- Sets the height of a tapping unit by hand and holds it there without a lock.
- Datum: inner face of the lower end plate. The upper plate's inner face is at 157, and it is 10 thick.
- Each plate holds a ball bearing 6 x 13 x 5, sunk 0.5 below its inner face.
- Nut: an M8 thread, 20 long, in the slider.
- Knob: starts 0.2 above the upper plate, bore 6, 16 deep, with a set screw 7 above its lower face.
- Load: 22 N of weight, or up to 94 N upward if the unit is set too low. A hand may turn with 1 N·m against a stop.
- Must not shake loose at 100 taps a minute.
- 120 a year.

A plain M8 thread holds itself: its lead angle is atan(1.25 / (π x 7.19)) = 3.2°, well below the friction angle of about 8.5° at 0.15. One turn moves the unit 1.25 mm, fine enough to set a pen.

The thread is rolled on stainless 304 rod, then both ends are turned down to 6 mm. The shoulders stand 157.9 mm apart, 0.1 mm less than the bearings, so the screw isn't squeezed. The lower journal is 6.005 mm and pressed into its bearing; the upper is 5.98 mm and slides in, so its plate goes on without a press.

The upper end runs to 182 mm and stops 1.2 mm short of the knob's bore end. A flat 0.6 mm deep takes the set screw, so its burr can't jam the knob. The flat leaves 5.4 mm; even a round of that size sees only 16 x 1,000 / (π x 5.4³) = 32 MPa at 1 N·m.

CAD program (CadQuery, mm):

```python
"""Tap lead screw."""

import cadquery as cq

STAGE_L = 157
STAGE_END_T = 10
LEAD_D, JOURNAL, JOURNAL_L, JOURNAL_PLAY, END_PLAY = 8, 6, 7, 0.02, 0.1  # M8 lead screws
BEARING_SUNK = 0.5
JOURNAL_GRIP = 0.005
KNOB_BORE = 16


def turned(profile):
    """Revolves (radius, z) points about z."""
    return cq.Workplane("XZ").polyline(profile).close().revolve(360, (0, 0, 0), (0, 1, 0))


def shaft(*steps, edge=0.5):
    """Profile of a stepped shaft from (diameter, from, to), with both ends chamfered."""
    points = [(d / 2, z) for d, *span in steps for z in span]
    (r0, z0), (r1, z1) = points[0], points[-1]
    return [(0, z0), (r0 - edge, z0), (r0, z0 + edge), *points[1:-1], (r1, z1 - edge), (r1 - edge, z1), (0, z1)]


def lead_screw_steps(span, plate):
    """span: between the two plates that it turns in; plate: thickness of the upper one."""
    lower, upper = -BEARING_SUNK, span + BEARING_SUNK - END_PLAY
    return (JOURNAL + JOURNAL_GRIP, -JOURNAL_L, lower), (LEAD_D, lower, upper), (JOURNAL - JOURNAL_PLAY, upper, span + plate + KNOB_BORE - 1)


KNOB_FLAT = JOURNAL / 2 - 0.6
span = STAGE_L
plate = STAGE_END_T

flat = (
    cq.Workplane("XY")
    .box(2 * JOURNAL, JOURNAL - KNOB_FLAT, KNOB_BORE - 2, centered=(True, False, False))
    .translate((0, -JOURNAL, span + plate + 2))
)
screw = turned(shaft(*lead_screw_steps(span, plate))).cut(flat)

result = screw
```
